We need the front end of a delivery robot's battery bay. It stands on a flat steel floor between two steel side walls, 196 mm apart and 142 mm tall, and ties them together. A removable cover lies 155 mm above the floor.

Measure from the floor and the bay's centre line. Behind the part, the 30 kg battery bears on two rubber buffers, each 60 mm wide and 22 mm high, centred 42 mm either side and 17 mm up. A bump at 0.6 g puts about 180 N on them.

In front it carries a 180 x 128 mm circuit board on M3 standoffs, centred 76 mm up. The board's holes are 59 mm above and below its centre, at the middle and 85 mm either side, with two more at centre height, 85 mm either side. The robot works indoors and must stay light. 120 a year.

The part has to join three steel faces and hold eight small screws, so a flat plate is enough: 3 mm S235, laser cut, welded in and powder coated with the chassis. Three millimetres gives an M3 thread six turns, so the standoffs screw straight into the plate.

It is 196 mm wide to meet both walls and 146 mm tall, 9 mm short of the cover.

Two windows of 58 x 92 mm take out 2 × 58 × 92 × 3 mm³, about 0.25 kg of 0.67 kg. What remains follows the loads. The strip below the windows is 30 mm high, so the 22 mm buffers bear wholly on metal. The 24 mm strip above takes the upper row of board screws, and the 26 mm posts at the sides take the two at mid-height. The windows' corners have a 10 mm radius.

CAD program (OpenSCAD, mm):

```openscad
// Bulkhead, drawn lying flat: x across the bay, y up, z forward. The origin is on the rear face at the board's centre, 76 mm above the floor.

$fn = 96;

PLATE_T = 3;
FLOOR_Z = 55;
WEB_Y = 98;
FLOOR_TOP = FLOOR_Z + PLATE_T;
POWER_W = 128;
POWER_Z = 134;
POWER_HOLES = concat([for (x = [-85, 0, 85], y = [-59, 59]) [x, y]], [[-85, 0], [85, 0]]);

// A centred rectangle, its corners rounded by r.
module rounded_rectangle(size, r) {
    offset(r = r)
        square([size[0] - 2 * r, size[1] - 2 * r], center = true);
}

module bulkhead() {
    bottom = FLOOR_TOP - POWER_Z;
    top = POWER_W / 2 + 6;

    linear_extrude(height = PLATE_T)
        difference() {
            translate([-WEB_Y, bottom])
                square([2 * WEB_Y, top - bottom]);
            for (x = [-43, 43])
                translate([x, 0])
                    rounded_rectangle([58, 92], 10);
            for (p = POWER_HOLES)
                translate(p)
                    circle(d = 3);
        }
}

bulkhead();
```
